A sprung wheel unit turns endlessly and slides 1.5 mm up and down on an 8 mm acetal neck, and we need the bearing for that neck in the robot's base, 100,000 a year, in damp air. The datum is the shoulder of the base's recess, which is 20.7 mm across with a flat 9.35 mm from centre, 1.2 mm deep up to a gear case above, and has a 17 mm hole through its floor. Through that hole a spring, 16 mm outside and 14.6 mm inside, pushes up at datum level with 4 N. A thrust washer on the wheel unit lies 7.6 mm below datum and must be stopped after rising 1.5 mm, even with a hand's 100 N on the robot.

Three jobs meet here: guiding the neck, seating the spring and stopping the upward travel. A flanged nylon bush does them in one moulding and runs well on the acetal neck.

The 20.5 mm flange is 1.2 mm thick, so the gear case traps it and no fastener is needed. It spans the 17 mm hole and gives the spring its upper seat. A flat on the flange stops the bush from turning with the neck.

The sleeve is 13.4 mm across and fits inside the spring with 0.6 mm a side, which also keeps the spring central. It reaches 6.1 mm below the shoulder, so the washer meets its end after exactly 1.5 mm. With 100 N on the 64 mm² left inside the chamfers, the pressure is 1.6 MPa.

The bore is 8.3 mm. That is loose enough for the neck to slide while it turns, with damp and some lint about.

The model, in build123d:

```python
"""Swivel bush. The spring bears under the flange, on z = 0, and the sleeve's end is the wheel unit's upper stop. A flat keeps the bush from turning."""

import math
from build123d import *

DRAFT, RIB_DRAFT = 1, 0.6
LEAD = 0.3  # lead-in chamfers
FLOAT = 1.5
CASE_Z = 37
CAGE_Z = 27.2
NECK_D = 8
NECK_PLAY = 0.3
WASHER_T = 1
BUSH_D, BUSH_FLANGE, BUSH_FLAT = 13.4, (20.5, 1.2), 1
BUSH_Z = CASE_Z - BUSH_FLANGE[1]
SPRING_Z = CAGE_Z + WASHER_T
SPRING_L = BUSH_Z - SPRING_Z
CUT = Mode.SUBTRACT


def lean(height, angle=DRAFT):
    """How far a drafted wall leans over that height."""
    return abs(height) * math.tan(math.radians(angle))


def turned(*points, rounds=()):
    """A body of revolution through (radius, height) points; rounds: (point's number, radius)."""
    with BuildPart() as body:
        with BuildSketch(Plane.XZ) as section:
            Polygon(*points, align=None)
            for k, radius in rounds:
                fillet(section.vertices().sort_by_distance((*points[k], 0))[0], radius)
        revolve(axis=Axis.Z)
    return body.part


def post(d, root, tip, angle=RIB_DRAFT):
    """A drafted round post, d across at its tip."""
    return turned((0, root), (d / 2 + lean(tip - root, angle), root), (d / 2, tip), (0, tip))


def bore(d, mouth, floor, lead=LEAD):
    """A cored hole with a lead-in at its mouth."""
    return turned((0, mouth), (d / 2 + lead, mouth), (d / 2, mouth + math.copysign(lead, floor - mouth)), (d / 2, floor), (0, floor))


def flatted(d, root, tip):
    """A drafted round post with a flat, d across at its root."""
    with BuildPart() as body:
        with BuildSketch(Plane.XY.offset(root)):
            Circle(d / 2)
            with Locations((d - BUSH_FLAT, 0)):
                Rectangle(d, d, mode=CUT)
        extrude(amount=tip - root, taper=RIB_DRAFT)
    return body.part


low, top = FLOAT - SPRING_L, BUSH_FLANGE[1]
with BuildPart() as bush:
    add(post(BUSH_D - 2 * lean(low, RIB_DRAFT), 0, low))
    chamfer(bush.faces().sort_by(Axis.Z)[0].edges(), LEAD)
    add(flatted(BUSH_FLANGE[0], top, 0))
    add(bore(NECK_D + NECK_PLAY, low, top), mode=CUT)

result = bush.part
```
